- Closes the oil-filled gearbox of a screw jack and carries the upper bearings, the motor and the ram's guide tube.
- Datum: screw axis. Lay shaft at (82.9, 59.5) mm, motor at (140, 0). The case's rim runs round these at radii 104, 82 and 62 mm.
- Screw: taper bearing cup 68 x 14.5 mm plus a 0.5 mm shim; shaft seal 40 x 47 x 4 beyond it.
- Lay shaft: bearing 42 x 12 mm plus a 2 mm wave washer.
- Motor on the outer face: IEC 80 B14, spigot 80 x 3 mm, four M6 on a 100 mm circle. The pinion is fixed to the motor's shaft first and passes through the cover: 40.5 mm over its teeth, 32 at its hub.
- Guide flange on the outer face: four M8 on a 106 mm circle, two 6 mm dowels on 96.
- At the bottom stop a 56 mm nut presses the outer face while the screw pulls its bearing outward, 42 kN at most. The lift's own load adds 19 kN on the nut.
- At the top stop the guide tube pulls the cover off the case, 42 kN at most.
- Oil filler: M12 x 1.5, above the oil at every tilt of the jack.
- Six a year.

Every shaft in the gearbox is lined up by this piece, so I mill it from 22 mm aluminium plate and cut the seats of bearings and seal and the case's dowel holes in one set-up. Two dowels bring those seats in line with the case's.

The screw's seat steps down from the inside: 68 mm for the cup and its shim, a short step of 54, then 47 for the seal, then 44 through. At the bottom stop, nut and bearing squeeze the cover from both faces, so its screws feel little. The metal shears at 54 mm diameter, where 5.5 mm is left: (42,000 + 19,000) / 933 = 65 MPa. At the top stop the screws do work. If the six M6 bore the pull alone, it would be 42 / 6 = 7 kN each on average and, as they stand unevenly round the screw, 10 kN on the worst placed. An M6 of class 8.8 holds 11.6 kN, so I take no weaker class.

The motor's spigot sinks 4.5 mm and is 3 long, which leaves 1.5 mm to squeeze a 2 mm O-ring. Its screws come from inside, with heads sunk 8 mm. Six M6 screws clamp the rim. Where the motor would hide them, three M8 threads take bolts from the case's back instead. A tapped hole takes the oil filler. The guide flange's four M8 threads and two dowel holes are blind, since oil would creep out along any that ran right through. Its screws reach 15 mm in and its dowels 14, so threads and dowel holes are 16 mm deep. The threads' cores go down 18.5 mm, enough for a bottoming tap, which leaves 1.5 mm of metal under the drill's point. These dowel holes are cut from the outer face, with the motor's spigot, once the plate is set true by its 44 mm bore and a case dowel hole. The ram's 0.1 mm of play in its guide allows for the second set-up.

CAD program (OpenSCAD, mm):

```openscad
// Gear cover. The screw's axis is z, measured from the jack's tail pin: the inner face lies at z = 125, the outer face, upward, at z = 147.

$fn = 96;

eps = 0.01;

CLEAR_M6 = 6.6;
SEAT = 0.01;
SLIP = 0.02;
B6004 = [20, 42, 12];
B32008 = [40, 68, 19];

function polar(r, angle, centre = [0, 0]) = centre + r * [cos(angle), sin(angle)];

COVER_S = 125;
COVER_END = 147;
SPIGOT_SINK = 4.5;
MOTOR_SCREW_SINK = 8;
FAST_M = 1.5;
FAST_PINION = 25;
FAST_WHEEL = 85;
SLOW_M = 2;
SLOW_PINION = 17;
SLOW_WHEEL = 85;
FAST_CENTRES = FAST_M * (FAST_PINION + FAST_WHEEL) / 2;
SLOW_CENTRES = SLOW_M * (SLOW_PINION + SLOW_WHEEL) / 2;
MOTOR_AT = [140, 0];
LAY_ANGLE = acos((pow(SLOW_CENTRES, 2) + pow(MOTOR_AT[0], 2) - pow(FAST_CENTRES, 2)) / (2 * SLOW_CENTRES * MOTOR_AT[0]));
LAY_AT = polar(SLOW_CENTRES, LAY_ANGLE);
CASE_RIM = [[[0, 0], 104], [MOTOR_AT, 62], [LAY_AT, 82]];
CASE_SCREWS = concat([for (a = [100, 150, 200, 250, 305]) polar(97, a)], [polar(75, 80, LAY_AT)]);
CASE_BOLTS = [polar(52, 280, MOTOR_AT), polar(52, 0, MOTOR_AT), polar(79, 5, LAY_AT)]; // round the motor, which hides the cover, they come from the case's back
CASE_DOWELS = [polar(97, 175), polar(75, 45, LAY_AT)];
MOTOR_SCREWS = [for (a = [45, 135, 225, 315]) polar(50, a, MOTOR_AT)]; // IEC 80 B14
GUIDE_SCREWS = [for (a = [45, 135, 225, 315]) polar(53, a)];
GUIDE_DOWELS = [for (a = [90, 270]) polar(48, a)];
GUIDE_DEPTH = 16; // blind, so that no oil creeps out: the guide's screws reach 15 in, its dowels 14
FILLER_AT = polar(80, 155);
CUP_W = 14.5;
CUP_SHIM = 0.5; // the shim sets the screw's end play
WAVE_H = 2; // a wave washer takes up the lay shaft's
CUP_S = COVER_S + CUP_W;
SHAFT_SEAL = [40, 47, 4];
SHAFT_SEAL_S = CUP_S + 1;
SHAFT_SEAL_END = SHAFT_SEAL_S + SHAFT_SEAL[2];

thick = COVER_END - COVER_S;

// The outline of a belt round circles [centre, radius].
module belt(circles) {
    hull()
        for (c = circles)
            translate(c[0]) circle(c[1], $fn = 360);
}

// Holes from the inner face upward, right through unless a depth is given.
module drill_inner(points, d, depth = thick + eps) {
    for (p = points)
        translate([p[0], p[1], COVER_S - eps])
            cylinder(d = d, h = depth + eps);
}

// Blind holes from the outer face downward.
module drill_outer(points, d, depth) {
    for (p = points)
        translate([p[0], p[1], COVER_END - depth])
            cylinder(d = d, h = depth + eps);
}

difference() {
    translate([0, 0, COVER_S])
        linear_extrude(thick) belt(CASE_RIM);

    drill_inner([[0, 0]], B32008[1] + SLIP, CUP_W + CUP_SHIM);
    drill_inner([[0, 0]], 54, CUP_W + 2);
    drill_inner([[0, 0]], SHAFT_SEAL[1], SHAFT_SEAL_END - COVER_S);
    drill_inner([[0, 0]], 44);
    drill_inner([LAY_AT], B6004[1] + SLIP, B6004[2] + WAVE_H);
    drill_inner([MOTOR_AT], 46);
    drill_outer([MOTOR_AT], 80, SPIGOT_SINK); // IEC 80 B14 spigot
    drill_inner(concat(CASE_SCREWS, MOTOR_SCREWS), CLEAR_M6);
    drill_inner(MOTOR_SCREWS, 11, MOTOR_SCREW_SINK);
    drill_inner(CASE_DOWELS, 6 + SLIP);
    drill_inner(CASE_BOLTS, 8);
    drill_outer(GUIDE_SCREWS, 8, GUIDE_DEPTH);
    drill_outer(GUIDE_SCREWS, 8 - 1.25, GUIDE_DEPTH + 2 * 1.25); // the core, two pitches deeper for a bottoming tap
    drill_inner([FILLER_AT], 12); // M12 x 1.5
    drill_outer(GUIDE_DOWELS, 6 - SEAT, GUIDE_DEPTH);
}
```
